- Closes the lower bearings of a small table-top robot and carries its two leading rollers. Positions are (x, y) from the robot's centre, z above the table, in mm.
- Deck posts for 2.3 mm screws: 5.2 across at the deck, drafted to 5.0 at the end, at (6, ±23.7), ending at z 11; 4.6 across, drafted to 4.4, at (−12.9, −6.3), ending at z 8.25.
- Drive axle, 2 mm, along y at x −19.4, z 7, in deck cradles that end at z 5.95. Its 14 mm wheels reach in to y ±11.4; its 11 mm pinion spans y 4.6 to 7.9, against a flange that starts at y 3.6.
- Turning shaft along x at y 0, z 9.5: 2 mm ends out to x ±35, cams out to ±33 with forks round them that hang to z 6.7, and a 2.4 mm middle in deck cradles at −10.6 and 21 that end at z 8.25. A crown gear pushes it down near x −25.
- Turning wheel, 17.7 across, x 12.8 to 17.1, hangs 0.65 above the table as drawn and must reach it when the rollers drop over an edge.
- Rollers, 8 across and 6.6 wide together, on a 2 mm pin at (39, 10), z 4. They carry a third of 1.1 N.
- 100,000 needed a year.

The drive wheels push their axle up into the deck's cradles. The turning wheel does so for its shaft only when it lands; until then that shaft rests on this part. So this part only has to keep both shafts in their cradles against the crown's thrust, guide the turning shaft's ends and carry the rollers' share of the weight, about 0.4 N. A moulded ABS tray with 1.2 mm walls does that, 4 mm above the table.

Between the drive wheels it narrows to 22.3 mm, which leaves 0.25 mm to each hub. Notched walls close the axle's cradles. Ribs close the turning shaft's, and two more with open slots carry its ends outside the cams. Windows let the turning wheel and the axle's pinion through.

Two sleeves take the deck's posts 2.5 mm deep and locate the tray. Their screws are both at x 6, far from the crown's thrust, so a third boss stands beside the crown.

The rollers' pin is pressed into 1.98 mm holes in two 1.5 mm cheeks, stiffened by ribs that run back to x 21. Those holes lie across the mould's opening, so a side pin cores them.

The part in CadQuery (millimetres):

```python
"""Lower housing."""

from math import radians, tan
import cadquery as cq

SIDES = (1, -1)
WALL = 1.2
DRAFT = 0.6
LEAD_IN = 0.3
SHAFT_D = 2
RUN_BORE = 2.15  # running fit on a shaft or pin
SEAT_D = 2.4  # the turning shaft's thicker middle, which lies in the deck's cradles
FLANGE_L = 1
END_PLAY = 0.25
SCREW_CLEAR = 2.6
TRAY_POSTS = [(6, side * 23.7) for side in SIDES]
TRAY_POST_D, TRAY_POST_END = 5.2, 11
CROWN_POST_AT = (-12.9, -6.3)
MODULE = 0.5
AXLE_TEETH = 20
TURN_TEETH = 10
LOW_PINION_FROM = 4.6
AXLE_PINION_L = 3.3
AXLE_X = -19.4
WHEEL_D = 14
TYRE_W = 4
WHEEL_FACE = 21.8
RIM_BACK = 0.9
SKIRT_L = 6.2
WHEEL_HUB_L = TYRE_W + SKIRT_L + 0.2
AXLE_Z = WHEEL_D / 2
CROWN_Z = AXLE_Z + MODULE * AXLE_TEETH / 2  # pitch plane
TURN_Z = CROWN_Z - MODULE * TURN_TEETH / 2
TURN_WHEEL_X = 12.8
TURN_TYRE_W = 3.4
ROLLER_X, ROLLER_Y, ROLLER_D, ROLLER_W, ROLLER_END_D, ROLLER_PIN_L = 39, 10, 8, 3.2, 4, 10
ROLLER_PLAY, CHEEK_TOP, CHEEK_RIB_TOP, CHEEK_BORE = 0.2, 7.4, 6.2, 1.98
CHEEK_Y = ROLLER_W + 1.5 * ROLLER_PLAY
ROLLER_Z = ROLLER_D / 2
CAM_X = 26.8
LOBE_W = 2.6
COLLAR_L = 1
CAM_END = CAM_X + 2 * LOBE_W + COLLAR_L
TRAY_UNDER, TRAY_TOP = 4, 8.05
TRAY_ENDS, TRAY_W = (-34.5, 34.5), 33.2
BELLY_ENDS, BELLY_W = (-11, 26), 37
ARCH_BACK, WAIST_W = AXLE_X - WHEEL_D / 2 - 0.9, 2 * (WHEEL_FACE - WHEEL_HUB_L - END_PLAY)  # between the drive wheels
SLEEVE_D, SLEEVE_TOP, SLEEVE_WEB, NECK_W, NECK_BLEND = 8, 13.5, 1.5, 5.2, 1
COUNTERBORE_D, CROWN_BOSS_D, CROWN_BOSS_TIE = 5.4, 7.4, (-1.5, 3)
SLOT_PLAY, SLOT_FLOOR, SLOT_LEAD = RUN_BORE - SHAFT_D, 0.05, 0.5
AXLE_CRADLE_L = 9.2
AXLE_CRADLE_END = AXLE_Z - SHAFT_D / 2 - SLOT_FLOOR
TURN_CRADLES = (-10.6, 21)
TURN_CRADLE_END = TURN_Z - SEAT_D / 2 - SLOT_FLOOR
END_BEARING_X, END_BEARING_TOP, BEARING_W = CAM_END + END_PLAY + WALL / 2, 11.2, 11


def level(z):
    return cq.Workplane("XY", origin=(0, 0, z))


def discs(spots, d, z):
    return level(z).pushPoints(spots).circle(d / 2)


def bore(d, z_mouth, z_end, at=(0, 0), lead=LEAD_IN):
    """The room of an upright hole, with a lead-in at its mouth."""
    way = 1 if z_end > z_mouth else -1
    return (
        cq.Workplane("XZ")
        .polyline([(0, z_mouth), (d / 2 + lead, z_mouth), (d / 2, z_mouth + way * lead), (d / 2, z_end), (0, z_end)])
        .close()
        .revolve(360, (0, 0, 0), (0, 1, 0))
        .translate((at[0], at[1], 0))
    )


def open_slot(x, z, d, mouth):
    """A bearing slot for a shaft along x at height z. It opens upwards, and flares where its walls end, at mouth."""
    half = (d + SLOT_PLAY) / 2
    return (
        cq.Workplane("YZ", origin=(x, 0, z))
        .moveTo(-half, 0)
        .threePointArc((0, -half), (half, 0))
        .lineTo(half, mouth - SLOT_LEAD)
        .lineTo(half + 2 * SLOT_LEAD, mouth + SLOT_LEAD)
        .lineTo(-half - 2 * SLOT_LEAD, mouth + SLOT_LEAD)
        .lineTo(-half, mouth - SLOT_LEAD)
        .close()
    )


def tray_plan(inset):
    """Waist, tail, fore part and belly; the drive wheels stand in the arches between tail and belly."""
    outline = cq.Sketch()
    for (x0, x1), width in ((TRAY_ENDS, WAIST_W), ((TRAY_ENDS[0], ARCH_BACK), TRAY_W), ((BELLY_ENDS[0], TRAY_ENDS[1]), TRAY_W), (BELLY_ENDS, BELLY_W)):
        panel = cq.Sketch().rect(x1 - x0 - 2 * inset, width - 2 * inset).vertices().fillet(1.6 - inset).reset()
        outline = outline.push([((x0 + x1) / 2, 0)]).face(panel).reset()
    return outline.clean()


floor = TRAY_UNDER + WALL
tray = level(TRAY_UNDER).placeSketch(tray_plan(0)).extrude(TRAY_TOP - TRAY_UNDER, taper=DRAFT)

# Sleeves for the deck's posts, each tied to the tray by a blended neck
tray = tray.union(discs(TRAY_POSTS, SLEEVE_D, TRAY_UNDER).extrude(SLEEVE_TOP - TRAY_UNDER, taper=DRAFT))
post_x, post_y = TRAY_POSTS[0]
half_neck, belly_side = NECK_W / 2, BELLY_W / 2
neck = (
    level(TRAY_UNDER)
    .center(post_x, 0)
    .moveTo(-half_neck - 2 * NECK_BLEND, belly_side - WALL)
    .lineTo(half_neck + 2 * NECK_BLEND, belly_side - WALL)
    .lineTo(half_neck + 2 * NECK_BLEND, belly_side)
    .lineTo(half_neck + NECK_BLEND, belly_side)
    .tangentArcPoint((half_neck, belly_side + NECK_BLEND), relative=False)
    .lineTo(half_neck, post_y)
    .lineTo(-half_neck, post_y)
    .lineTo(-half_neck, belly_side + NECK_BLEND)
    .tangentArcPoint((-half_neck - NECK_BLEND, belly_side), relative=False)
    .lineTo(-half_neck - 2 * NECK_BLEND, belly_side)
    .close()
    .extrude(TRAY_TOP - TRAY_UNDER, taper=DRAFT)
)
tray = tray.union(neck).union(neck.mirror("XZ"))
for post in TRAY_POSTS:
    tray = tray.cut(bore(TRAY_POST_D, SLEEVE_TOP, TRAY_POST_END, post))
tray = tray.cut(level(floor).placeSketch(tray_plan(WALL)).extrude(TRAY_TOP, taper=-DRAFT))
tray = tray.cut(discs(TRAY_POSTS, COUNTERBORE_D, TRAY_UNDER).extrude(TRAY_POST_END - SLEEVE_WEB - TRAY_UNDER, taper=DRAFT))
tray = tray.cut(discs(TRAY_POSTS, SCREW_CLEAR, TRAY_POST_END).extrude(-SLEEVE_WEB))

# Ribs and notches that close the deck's cradles, and a bearing outside each cam
for x, top in (*((x, TURN_CRADLE_END) for x in TURN_CRADLES), *((side * END_BEARING_X, END_BEARING_TOP) for side in SIDES)):
    tray = tray.union(level(floor).center(x, 0).rect(WALL + 0.1, BEARING_W).extrude(top - floor, taper=DRAFT))
for side in SIDES:
    tray = tray.cut(open_slot(side * END_BEARING_X, TURN_Z, SHAFT_D, END_BEARING_TOP - TURN_Z).extrude(WALL, both=True))
tray = tray.cut(level(AXLE_CRADLE_END).center(AXLE_X, 0).rect(AXLE_CRADLE_L + 0.4, 2 * WAIST_W).extrude(TRAY_TOP, taper=-5))

# A boss for the screw beside the crown, level with the rib and tied to the wall
tie_l = (WAIST_W - WALL) / 2 + CROWN_POST_AT[1]
boss = (
    cq.Sketch()
    .push([CROWN_POST_AT])
    .circle(CROWN_BOSS_D / 2)
    .reset()
    .push([(CROWN_POST_AT[0] + sum(CROWN_BOSS_TIE) / 2, CROWN_POST_AT[1] - tie_l / 2)])
    .rect(CROWN_BOSS_TIE[1] - CROWN_BOSS_TIE[0], tie_l)
    .reset()
    .clean()
)
tray = tray.union(level(floor).placeSketch(boss).extrude(TURN_CRADLE_END - floor, taper=DRAFT))
tray = tray.cut(discs([CROWN_POST_AT], COUNTERBORE_D, TRAY_UNDER).extrude(TURN_CRADLE_END - SLEEVE_WEB - TRAY_UNDER, taper=DRAFT))
tray = tray.cut(discs([CROWN_POST_AT], SCREW_CLEAR, TURN_CRADLE_END).extrude(-SLEEVE_WEB))

# Two ribs run out into the cheeks that carry the rollers' pin
eye, wall = ROLLER_END_D / 2, TRAY_ENDS[1] - WALL
cheek_outline = [
    (TURN_CRADLES[1], TRAY_UNDER), (wall, TRAY_UNDER), (ROLLER_X - 0.6, ROLLER_Z - eye + 0.2), (ROLLER_X + 0.6, ROLLER_Z + eye - 0.2),
    (TRAY_ENDS[1] - 0.2, CHEEK_TOP), (wall + 0.2, CHEEK_TOP), (wall + 0.2, CHEEK_RIB_TOP), (TURN_CRADLES[1], CHEEK_RIB_TOP),
]
for side in SIDES:
    plane = cq.Workplane("XZ", origin=(0, ROLLER_Y + side * CHEEK_Y, 0))
    reach = -side * (ROLLER_PIN_L / 2 - CHEEK_Y)  # the plane's normal is -y
    cheek = (
        plane.polyline(cheek_outline).close().extrude(reach)
        .union(plane.moveTo(ROLLER_X, ROLLER_Z).circle(eye).extrude(reach))
        .cut(plane.moveTo(ROLLER_X, ROLLER_Z).circle(CHEEK_BORE / 2).extrude(reach))
    )
    tray = tray.union(cheek)

# Windows for the turning wheel and the axle's pinion
windows = [(TURN_WHEEL_X - 0.8, TURN_WHEEL_X + TURN_TYRE_W + RIM_BACK + 0.8, -8.6, 8.6),
           (AXLE_X - 5.9, AXLE_X + 5.9, LOW_PINION_FROM - FLANGE_L - 0.6, LOW_PINION_FROM + AXLE_PINION_L + 0.7)]
window_h = TRAY_TOP - TRAY_UNDER
flare = 2 * window_h * tan(radians(DRAFT))
for x0, x1, y0, y1 in windows:
    tray = tray.cut(
        cq.Workplane("XY", origin=((x0 + x1) / 2, (y0 + y1) / 2, TRAY_UNDER))
        .rect(x1 - x0, y1 - y0)
        .workplane(offset=window_h)
        .rect(x1 - x0 + flare, y1 - y0 + flare)
        .loft(ruled=True)
    )

result = tray
```
